- One half of a robot's shoulder fork. It turns with the pitch servo and holds one side of the upper arm.
- Datum: x outward along the pitch axis, z along the lift axis, origin where they cross. The other half meets it at z = 0.
- Pitch servo's output: x = -48 to -43, 8 mm across, cross of keys 3 and 2.5 mm wide.
- Bushes: bore 12.35 at x = -48.8 to -44.1; bore 20.2 at x = -32.4 to -27.4.
- Shoulder wall: x = -39 to -37.8, bore 17.8; it must take the arm's pull.
- Stop block in the shoulder, inward to radius 10.4, x = -47 to -38.5.
- Lift servo's output: same keys, z = 13 to 18, M2.5 thread.
- Upper arm: 30 mm thick between the fork's sides, with a 12.35 mm hole round the lift axis on each. Its end turns within 17 mm of that axis, and its heel stops against the fork's throat when the arm is raised 118° from plumb.
- Three 1.1 mm cable cores pass from the shoulder into the arm.
- Loads: 0.6 N m on each axis, 70 N pull.
- 40,000 a year.

The fork must close round a servo output and a cable, so it is split along its length. PA6-GF30 stands the key pressure: 600 N mm / (4 x 12 mm² x 2.6 mm) = 4.8 MPa.

- Inner end: a 12.15 mm journal holds half of the keyed socket. A 0.2 mm slit between the halves lets two screws clamp them on the output without play.
- Behind it, a shoulder 19.8 mm across bears on the 17.8 mm wall when the arm is pulled.
- A lug reaches out to radius 13.8 and meets the stop block.
- The neck is hollow, with a window for the cores. Its lip has a 3.4 mm radius, so they roll off without a kink.
- A 20 mm journal runs in the outer bush.
- The cheek starts at z = 15.6, which leaves 0.6 mm to the arm. A 12 mm boss reaches in to z = 13, is keyed on the lift output and drawn up by its centre screw.

Grooves take the other half's tongues.

CAD program (CadQuery, mm):

```python
"""Drive fork."""

import math
import cadquery as cq

SWING_X = 51
LIFT_X = 109
ARM_WALL = 1.8
RIB = 1.2
DRAFT, RIB_DRAFT, SHUT_DRAFT = 1, 0.6, 3
LEAD_IN = 0.4  # at the mouth of sockets, pockets and recesses
SMALL = dict(clear=2.5, floor=1.6)  # tapping screw 2.2 x 6.5
M25_CLEAR, M25_WELL = 2.9, 5.4
OUTPUT_D = 8
OUTPUT_SHOULDER = 13
OUTPUT_END = 18
OUTPUT_KEYS = (3, 2.5)  # a cross of keys, one bar the wider: four flanks bear 0.6 N m with 5 MPa
HUB_D, HUB_FLOOR = 12, 1.8  # a boss keyed on an output, and its floor under the centre screw
SWING_BUSH = (12.35, 15, 4, 18)
JOURNAL_D = 20
PITCH_BUSH_X = 25.6
PITCH_BUSH_L = 5
JOURNAL_PLAY = 0.2
STOP_R = 13.8
STOP_LUG = (5.6, 3.2)
PITCH_SERVO_X = -3
GUARD_RIB = (19, 20.2)
OUTER_RIB = (23.9, 25.1)
FORK_R, FORK_BASE, FORK_BASE_R, FORK_THROAT, FORK_GAP = 23.5, -23.5, 13.5, -17.2, 15.6
FORK_END = SWING_X + PITCH_SERVO_X + OUTPUT_SHOULDER - LIFT_X
FORK_NECK, FORK_CLAMP, CLAMP_SLIT = 8.7, 6.3, 0.2  # radius in the cable's chamber; half the height of the clamp on the servo's output, and its slit
FORK_SCREWS = [(FORK_END + 6.3, y) for y in (-6.5, 6.5)]
CORE_D, CORE_BEND = 1.1, 3.4  # the cable's cores leave the fork between two lips of this radius
CABLE_SLOT = 3.6


def lean(high, draft=DRAFT):
    return abs(high) * math.tan(math.radians(draft))


def polar(r, angle):
    return r * math.cos(math.radians(angle)), r * math.sin(math.radians(angle))


def peg(d, root, tip, draft=DRAFT):
    """A round feature along z: d across at the tip, drafted toward the root."""
    cone = cq.Solid.makeCone(
        d / 2 + lean(root - tip, draft), d / 2, abs(tip - root),
        cq.Vector(0, 0, root), cq.Vector(0, 0, math.copysign(1, tip - root)),
    )
    return cq.Workplane(obj=cone)


def block(x0, x1, y0, y1, root, tip, draft=DRAFT):
    """A wall, rib or pad along z: (x0, x1, y0, y1) at the tip, drafted toward the root."""
    more = lean(root - tip, draft)
    wide, deep = abs(x1 - x0), abs(y1 - y0)
    return (
        cq.Workplane("XY", origin=((x0 + x1) / 2, (y0 + y1) / 2, root))
        .rect(wide + 2 * more, deep + 2 * more)
        .workplane(offset=tip - root)
        .rect(wide, deep)
        .loft(ruled=True)
    )


def keys(play, z):
    """The servo output's section."""
    r = (OUTPUT_D + play) / 2
    b, a = (OUTPUT_KEYS[0] + play) / 2, (OUTPUT_KEYS[1] + play) / 2
    u, v = math.sqrt(r ** 2 - b ** 2), math.sqrt(r ** 2 - a ** 2)
    return (
        cq.Workplane("XY", origin=(0, 0, z))
        .moveTo(u, -b)
        .threePointArc((r, 0), (u, b))
        .lineTo(a, b)
        .lineTo(a, v)
        .threePointArc((0, r), (-a, v))
        .lineTo(-a, b)
        .lineTo(-u, b)
        .threePointArc((-r, 0), (-u, -b))
        .lineTo(-a, -b)
        .lineTo(-a, -v)
        .threePointArc((0, -r), (a, -v))
        .lineTo(a, -b)
        .close()
        .val()
    )


def key_room(plane, length):
    """A socket for the output, with a lead-in; drafted, so that it closes on the output's tip."""
    deep = OUTPUT_END - OUTPUT_SHOULDER
    levels = (
        (0, 2 * LEAD_IN),
        (LEAD_IN, 2 * lean(deep - LEAD_IN, RIB_DRAFT)),
        (length, 2 * math.copysign(lean(deep - length, RIB_DRAFT), deep - length)),
    )
    room = cq.Solid.makeLoft([keys(play, z) for z, play in levels], True)
    return cq.Workplane(obj=room.moved(cq.Location(plane)))


def on_fork(x):
    """A place along the pitch axis, from the shoulder's x to the fork's."""
    return SWING_X + x - LIFT_X


FORK_BLOCK, FORK_TUBE = FORK_END + SWING_BUSH[2] + 0.2, on_fork(GUARD_RIB[0] - 0.2)  # the clamp lies between the inner journal and the hollow neck
FORK_WINDOW = (on_fork(GUARD_RIB[1] + 0.1), on_fork(OUTER_RIB[0] - 0.1), 2.6, JOURNAL_D)  # the cable leaves the neck here
FORK_JOURNAL, FORK_COLLAR = on_fork(OUTER_RIB[1] + 0.3), on_fork(PITCH_BUSH_X + PITCH_BUSH_L + 0.2)
LIP_Z = CORE_BEND + CORE_D / 2
LIP_Y = math.sqrt((FORK_NECK - CORE_BEND) ** 2 - LIP_Z ** 2)


def fork(wall):
    """Half of the turned form that the fork is cut from: journal, collar and ball; with wall, the room inside it."""
    r, ball_r, base = JOURNAL_D / 2, FORK_R - wall, (FORK_BASE + wall, FORK_BASE_R - wall / 3)
    if wall:
        bore = FORK_NECK - wall
        neck = [(FORK_TUBE + wall - 0.6, 0), (FORK_TUBE + wall - 0.4, bore), (FORK_COLLAR - 0.5, bore), (base[0] - 0.2, bore + 1.4)]
    else:
        neck = [(FORK_TUBE - 0.2, 0), (FORK_TUBE, FORK_NECK), (FORK_JOURNAL, FORK_NECK), (FORK_JOURNAL + 0.2, r), (FORK_COLLAR, r), (FORK_COLLAR + 0.2, r + 1.3), (FORK_BASE - 0.2, r + 1.3)]
    return (
        cq.Workplane("XY")
        .moveTo(ball_r, 0)
        .threePointArc(polar(ball_r, 45), (0, ball_r))
        .tangentArcPoint(base, relative=False)
        .polyline(neck[::-1], includeCurrent=True)
        .close()
        .revolve(180, (0, 0, 0), (1, 0, 0))
    )


def cable_lip():
    """Half of the mouth that holds the cable's cores, and rolls them off onto the neck."""
    x0, x1, y, _ = FORK_WINDOW
    root = (y, LIP_Z - math.sqrt(CORE_BEND ** 2 - (LIP_Y - y) ** 2))
    crest = math.degrees(math.atan2(LIP_Z, LIP_Y))
    top = math.degrees(math.acos((y - 0.2) / FORK_NECK))
    return (
        cq.Workplane("YZ", origin=(x0 - 0.2, 0, 0))
        .moveTo(*root)
        .threePointArc((LIP_Y + CORE_BEND, LIP_Z), polar(FORK_NECK, crest))
        .threePointArc(polar(FORK_NECK, (crest + top) / 2), polar(FORK_NECK, top))
        .close()
        .extrude(x1 - x0 + 0.4)
    )


bore = FORK_NECK - ARM_WALL

journal = (
    cq.Workplane("YZ", origin=(FORK_END, 0, 0))
    .circle((SWING_BUSH[0] - JOURNAL_PLAY) / 2)
    .extrude(FORK_BLOCK + 0.1 - FORK_END)
    .faces("<X")
    .chamfer(LEAD_IN)
    .intersect(block(FORK_END + 0.15, 0, -FORK_R, FORK_R, 0, FORK_CLAMP))
)

end = (
    cq.Workplane("YZ", origin=(FORK_END, 0, 0))
    .circle((JOURNAL_D - 0.2) / 2)
    .extrude(JOURNAL_D)
    .intersect(block(FORK_BLOCK + 0.1, FORK_TUBE - 0.1, -FORK_R, FORK_R, 0, FORK_CLAMP))
)
for s in (1, -1):
    end = end.cut(block(FORK_END, FORK_TUBE + 0.5, s * 4.2, s * JOURNAL_D, 2 * FORK_CLAMP, SMALL["floor"]))
tooth_x0, tooth_x1 = FORK_BLOCK + 0.2, FORK_TUBE - 0.2
stop_tooth = (
    cq.Workplane("XY", origin=((tooth_x0 + tooth_x1) / 2, 0, FORK_CLAMP))
    .rect(tooth_x1 - tooth_x0 + 2 * lean(STOP_R - FORK_CLAMP, RIB_DRAFT), STOP_LUG[0])
    .workplane(offset=STOP_R - FORK_CLAMP)
    .rect(tooth_x1 - tooth_x0, STOP_LUG[1])
    .loft(ruled=True)
)
end = (
    end.union(stop_tooth)
    .union(block(FORK_TUBE - 1, FORK_TUBE + 0.5, -2.4, 2.4, FORK_CLAMP - 1, FORK_NECK - 0.4))  # ties the lug to the neck
    .union(journal)
)

inside = block(FORK_THROAT - 2.2, FORK_THROAT + 1, -FORK_R, FORK_R, FORK_R, 0)
for y in (-2.5, 2.5):
    inside = inside.union(block(FORK_THROAT, -HUB_D / 2 + 1, y - RIB / 2, y + RIB / 2, FORK_R, FORK_GAP + 0.5))
inside = inside.intersect(fork(ARM_WALL / 2))

half = (
    fork(0)
    .cut(fork(ARM_WALL))
    .cut(block(*FORK_WINDOW, -1, JOURNAL_D / 2, draft=0))
    .union(inside)
    .union(end)
    .union(cable_lip())
    .cut(block(FORK_THROAT, 40, -40, 40, -1, FORK_GAP, draft=SHUT_DRAFT))
    .union(peg(HUB_D, FORK_R - 1.6, OUTPUT_SHOULDER))
)

# The hollow of the cheek's boss: keyed and screwed on the servo's output
wall_z = FORK_R - 2.3
half = (
    half.cut(key_room(cq.Plane((0, 0, OUTPUT_SHOULDER), (1, 0, 0), (0, 0, 1)), OUTPUT_END - OUTPUT_SHOULDER))
    .cut(cq.Workplane("XY", origin=(0, 0, OUTPUT_SHOULDER)).circle(M25_CLEAR / 2).extrude(wall_z - OUTPUT_SHOULDER))
    .cut(peg(M25_WELL, wall_z + 5, OUTPUT_END + HUB_FLOOR))
)

half = (
    half.cut(key_room(cq.Plane((FORK_END, 0, 0), (0, 0, 1), (1, 0, 0)), OUTPUT_END - OUTPUT_SHOULDER + 0.3))
    .cut(block(FORK_END - 1, FORK_TUBE - 0.3, -JOURNAL_D, JOURNAL_D, -1, CLAMP_SLIT / 2))
    .cut(block(FORK_THROAT - 3, FORK_THROAT + 1, -7, 7, -1, CABLE_SLOT / 2))
    .cut(block(FORK_JOURNAL + 0.25, FORK_COLLAR - 0.75, -bore - 1.35, bore + 1.35, -1, 1.4))
    .cut(cq.Workplane("XY").pushPoints(FORK_SCREWS).circle(SMALL["clear"] / 2).extrude(FORK_CLAMP))
)

result = half
```
